Each arm of a racing quadcopter ends in a motor. One piece under the arm's tip should serve as landing foot and shield the rotor from knocks. Datum: the motor's axis, u outward along the arm, v across it.

- Arm tip: 3 mm plate, 18 mm wide at u = -13.3, 29.2 mm wide from u = -3.5 to 7.7, narrowing to 15.8 mm at its end, u = 15.1.
- Four M3 screws from below, at radius 8 mm (45 and 225 degrees from u) and 9.5 mm (135 and 315 degrees), with 7 mm washers. Their length leaves 2.5 mm for this piece.
- A 7 mm hole through the arm, on the axis, gives access to the screw under the motor's shaft; keep it open.
- Rotor 28 mm across, starting 5.6 mm above the arm. Wires reach the motor from inboard, along the top of the arm.
- Parts below the craft hang up to 4.2 mm under the arm; keep them at least 10 mm off the ground.
- Up to 100 N upward on one foot.
- Wet grass, grit, repeated crashes.
- 6,000 a year.

Repeated knocks call for a tough plastic, and 6,000 a year pays for a mould, so this is injection-moulded nylon.

A 2.5 mm floor takes the screws. The wall follows the arm's tip with 0.2 mm of play and is 1.7 mm thick at its foot. Outboard it rises to 12.5 mm, past the rotor's lower edge, and clears the rotor by about 0.9 mm at the sides. Inboard it stops level with the top of the arm, so the wires pass.

The foot is a V, 17.5 mm deep, which keeps everything else at least 15 mm off the ground, screw heads included. It stands at u = -12.4, just 0.2 mm clear of the nearest washer and directly under the arm, so a landing presses on it rather than bending the floor. A side core hollows it and leaves two legs 2.2 mm wide. At 100 N these see about 7 MPa of compression. The rounded tip that joins them is worse off: the load bends it by about 66 N mm, which on 2.2 by 3.4 mm would make about 24 MPa in a straight bar. The bend is tight, 1.3 mm in radius on its inner side, and that raises the stress there about 1.45 times, to 35 MPa. Damp nylon yields at roughly 40 MPa, so the foot holds, but with little to spare. The walls have 1 degree of draft.

CAD program (build123d, mm):

```python
"""Motor guard."""

import math
from build123d import *

FOOT_H, GUARD_FLOOR = 17.5, 2.5
BASE_T = 3
ARM_HALF = 9
TIP = [(-13.3, ARM_HALF, 4), (-3.5, 14.6, 9), (7.7, 14.6, 1.5), (15.1, 7.9, 1.5)]  # u, v, corner radius
MOUNT_RS = (8, 9.5)  # 16 x 19 motor cross
MOUNTS = [(MOUNT_RS[k % 2], 45 + 90 * k) for k in range(4)]
SHAFT_HOLE, GUARD_HOLE = 7, 3.4
GUARD_H, GUARD_WALL, GUARD_PLAY, GUARD_BACK, GUARD_PART, DRAFT = 12.5, 1.7, 0.2, -14.6, 0.8, 1
FOOT_U, FOOT_T, FOOT_R, FOOT_WALL = -12.4, 4, 3.5, 2.2


def polar(r, angle):
    return r * math.cos(math.radians(angle)), r * math.sin(math.radians(angle))


def rounded(corners):
    """A face through (x, y, radius) corners."""
    points, bends = [Vector(c[:2]) for c in corners], []
    for k, (p, (*_, r)) in enumerate(zip(points, corners)):
        back, on = (points[k - 1] - p).normalized(), (points[(k + 1) % len(points)] - p).normalized()
        half = math.radians(back.get_angle(on)) / 2
        reach = r / math.tan(half)
        bends.append((p + back * reach, p + (back + on).normalized() * (r / math.sin(half) - r), p + on * reach) if r else (p,))
    arcs = [Edge.make_three_point_arc(*b) for b in bends if len(b) == 3]
    lines = [Edge.make_line(a[-1], b[0]) for a, b in zip(bends, bends[1:] + bends[:1]) if (a[-1] - b[0]).length > 1e-6]
    face = Face(Wire(arcs + lines))
    return face if face.normal_at().Z > 0 else -face


def guard_holes():
    with BuildSketch(mode=Mode.PRIVATE) as sketch:
        with Locations([polar(*m) for m in MOUNTS]):
            Circle(GUARD_HOLE / 2)
        Circle(SHAFT_HOLE / 2)
    return sketch.sketch_local


def tip_outline(grow, back):
    """The arm tip's outline, grown all round and cut off at u = back."""
    half = [(-30, ARM_HALF, 0), *TIP]
    with BuildSketch(mode=Mode.PRIVATE) as sketch:
        add(rounded(half + [(u, -v, r) for u, v, r in reversed(half)]))
        offset(amount=grow)
        split(bisect_by=Plane.YZ.offset(back))
    return sketch.sketch_local


def foot_outline(inset, top):
    """The V of the foot across the arm, drawn in by inset."""
    lean = math.radians(22)
    apex = -FOOT_H - FOOT_R / math.sin(lean) + FOOT_R + inset / math.sin(lean)
    half = (top - apex) * math.tan(lean)
    return rounded([(-half, top, 0.8 * bool(inset)), (0, apex, FOOT_R - inset), (half, top, 0.8 * bool(inset))])


def foot_window(reach):
    """What the side core takes out of the foot; it draws inboard by reach."""
    return extrude(Plane.YZ.offset(FOOT_U + FOOT_T / 2 + 1) * foot_outline(FOOT_WALL, -0.6), -reach, taper=-DRAFT)


outer = tip_outline(GUARD_PLAY + GUARD_WALL, GUARD_BACK)
low, lean = GUARD_FLOOR + BASE_T, FOOT_H * math.tan(math.radians(DRAFT))
with BuildPart() as foot:
    extrude(Plane.YZ.offset(FOOT_U) * foot_outline(0, 0), FOOT_T, both=True)
    wedge = [(FOOT_U + s * (FOOT_T / 2 - k * lean), -k * FOOT_H, 0) for s, k in ((-1, 0), (-1, 1), (1, 1), (1, 0))]
    extrude(Plane.XZ * rounded(wedge), 20, both=True, mode=Mode.INTERSECT)
    add(foot_window(FOOT_T + 2), mode=Mode.SUBTRACT)
with BuildPart() as guard:
    extrude(Pos(Z=GUARD_PART) * outer, GUARD_H - GUARD_PART, taper=DRAFT)
    extrude(Pos(Z=GUARD_PART) * outer, -GUARD_PART, taper=20)
    extrude(Pos(Z=GUARD_FLOOR) * tip_outline(GUARD_PLAY, GUARD_BACK - 3), GUARD_H, taper=-DRAFT, mode=Mode.SUBTRACT)
    step = [(GUARD_BACK - 1, low, 0), (-0.5, low, 0), (1.5, GUARD_H, 0), (GUARD_BACK - 1, GUARD_H, 0)]
    extrude(Plane.XZ * rounded(step), 20, both=True, mode=Mode.SUBTRACT)
    extrude(guard_holes(), GUARD_FLOOR, mode=Mode.SUBTRACT)
    add(foot.part)

result = guard.part
```
